Users' eyes differ, so the eye lens of our surveying telescope must shift to suit them, by 9 dioptres each way. Design the mount that carries this lens. It has a focal length of 8 mm, is 8 mm across and 6.5 mm long.

Measure outward from the inner face of a fixed lip. The lip is 2.2 mm thick, with an 11.3 mm bore and an O-ring of 11 x 1 mm in it for seal and friction. Behind it lies a fixed 14 mm bore with a thread M14 x 0.75 from -3.8 to -0.1 mm; the reticle's glass is at -5 mm. Your part goes in before the lip is fitted.

In mid position the lens's outer end is at +5 mm. A finger ring with an 11.25 mm bore is bonded on from outside and covers your part from +2.8 to +6 mm. The inner stop is the ring's; the outer one is yours. Stray light must be kept down. 1,500 a year.

One dioptre at a focal length of 8 mm is 8²/1000 = 0.064 mm, so 9 dioptres need 0.58 mm. The mount moves 0.6 mm each way, or 0.8 of a turn on the 0.75 mm pitch.

It is turned from 6061 bar and anodised black, against stray light. The thread and neck are cut on the bar, the lens's seat in a second holding.

The thread is 14 mm across and ends in a shoulder at -0.6 mm, which meets the lip as the outer stop. From there an 11.2 mm neck passes through the lip and the O-ring, and carries the finger ring. It ends at +6 mm.

The lens drops into an 8.1 mm bore from inside, against a shoulder at +5 mm, and is bonded. A 6 mm opening remains for the eye. The inner end is at -3.7 mm, so fully screwed in it still clears the reticle by 0.7 mm.

CAD program (CadQuery, mm):

```python
"""Eyepiece, in mid position. z runs outward, and the lip's inner face lies at z = 80."""

import cadquery as cq

EYE_THREAD = 14
COLLAR_LIP, EYE_ROOM, EYE_NECK, EYE_NECK_TOP = (80, 82.2), 0.6, 11.2, 86
EYE_SHOULDER = COLLAR_LIP[0] - EYE_ROOM
EYEPIECE = ([(13, 76.3), (EYE_THREAD, 76.8), (EYE_THREAD, EYE_SHOULDER), (EYE_NECK, EYE_SHOULDER), (EYE_NECK, 85.5), (10.6, EYE_NECK_TOP)], [(8.1, 76.3), (8.1, 85), (6, 85), (6, EYE_NECK_TOP)])


def spin(outside, inside):
    """Revolves an outside and an inside profile, each of (diameter, z) from the bottom up."""
    points = [(d / 2, z) for d, z in outside + inside[::-1]]
    return cq.Workplane("XZ").polyline(points).close().revolve(360, (0, 0, 0), (0, 1, 0))


result = spin(*EYEPIECE)
```
